An angle encoder, 42 mm in diameter and 36 mm long, stands on the flat end plate of a powered arm support, close to a patient's upper arm, and needs a housing that protects it from knocks. The housing is held only by the M4 thread, 9 mm deep, in the middle of the encoder's far end. A 3 mm lead leaves the encoder sideways 28 mm above the plate, with its plug already on, and two 10 mm blanking plugs, with domes 6 mm high, sit opposite each other 12 mm above the plate, square to the lead. The driven elbow link swings across above the encoder, 52.5 mm from the plate, and its upright passes beside the encoder, 40.6 mm from the encoder's axis. The end plate is 60 mm wide here, and the housing must stay inside that; twenty a year.

A round sensor asks for a round cup, and twenty a year are quickly turned from 6061 bar. The bore is 44 mm, which leaves 1 mm of air all round. The outside is 54 mm, so it stays 3 mm inside each edge of the plate, and the 5 mm wall shrugs off a knock.

In a cup exactly as deep as the encoder, 36 mm, the rim and the end can't both seat. If the rim lands first, the screw pulls at the encoder's end instead of clamping the cup on it. The bore is therefore 35.5 mm deep, and the rim stays 0.5 mm off the plate: an ordinary turned depth can be 0.3 mm out, which leaves 0.2 mm for the encoder's own length. One M4 screw through the 7 mm end holds it. The head is sunk 4.4 mm, so nothing catches on a sleeve, and 2.6 mm of metal remains under it. The top stands 43 mm above the plate, 9.5 mm under the elbow link, and the link's upright passes 13.6 mm from the cup's side; a finger can be caught in either gap. Fingers need 25 mm, and no housing can give them that: the bare encoder alone leaves 16.5 mm under the link and 19.6 mm beside its upright. A higher link would open only the upper gap, so a guard must keep hands out of the link's path before the arm is driven. The lead engineer must choose whether the plate or the link carries it.

The lead can't be threaded through a hole with its plug on. A 4 mm slot therefore runs from the open rim to just past the lead's height, and the cup slides down over it. Two 10 mm cross holes take the plugs, and the closed end's outer edge has a 3 mm chamfer. With their 6 mm domes the plugs reach 33 mm from the middle, 3 mm past each edge of the plate, so plugs with heads no more than 2 mm high must be bought and fitted instead, which end 29 mm out, 1 mm inside the edge. The model below is of the cup alone; the guard isn't designed yet.

CAD program (CadQuery, mm):

```python
"""Sensor can. The slot takes the encoder's lead as the can goes on."""

import cadquery as cq

LEAD = 0.5  # lead-in chamfer
CLEAR = {3: 3.4, 4: 4.5, 5: 5.5, 6: 6.6, 8: 9, 10: 11}
COUNTERBORE = {3: (6.5, 3.4), 4: (8, 4.4), 5: (9.5, 5.3), 6: (11, 6.4)}
GEARMOTOR_D = 42
CAN_R = 27
CAN_L = 43
TURN_ENCODER_L = 36
RIM_GAP = 0.5  # from the plate to the rim, so that the end seats on the encoder
CAN_PLUG, CAN_PLUG_Z = 10, 12
LEAD_NOTCH = 4  # for a lead that is laid in from the side
CAN_LEAD_Z = 28

can = (
    cq.Workplane("XY", origin=(0, 0, RIM_GAP))
    .circle(CAN_R)
    .extrude(CAN_L - RIM_GAP)
    .faces(">Z")
    .edges()
    .chamfer(3)
    .faces("<Z")
    .workplane()
    .hole(GEARMOTOR_D + 2, TURN_ENCODER_L - RIM_GAP)
    .faces("<Z")
    .edges()
    .chamfer(LEAD)
    .faces(">Z")
    .workplane()
    .cboreHole(CLEAR[4], *COUNTERBORE[4])
)

notch_top = CAN_LEAD_Z + LEAD_NOTCH / 2
notch = (
    cq.Workplane("YZ", origin=(GEARMOTOR_D / 2, 0, 0))
    .center(0, (notch_top - 5) / 2)
    .rect(LEAD_NOTCH, notch_top + 5)
    .extrude(CAN_R + 1 - GEARMOTOR_D / 2)
    .edges("|X")
    .fillet(LEAD_NOTCH / 2 - 0.01)
)

plug = cq.Workplane("XZ").center(0, CAN_PLUG_Z).circle(CAN_PLUG / 2).extrude(CAN_R, both=True)

result = can.cut(notch).cut(plug)
```
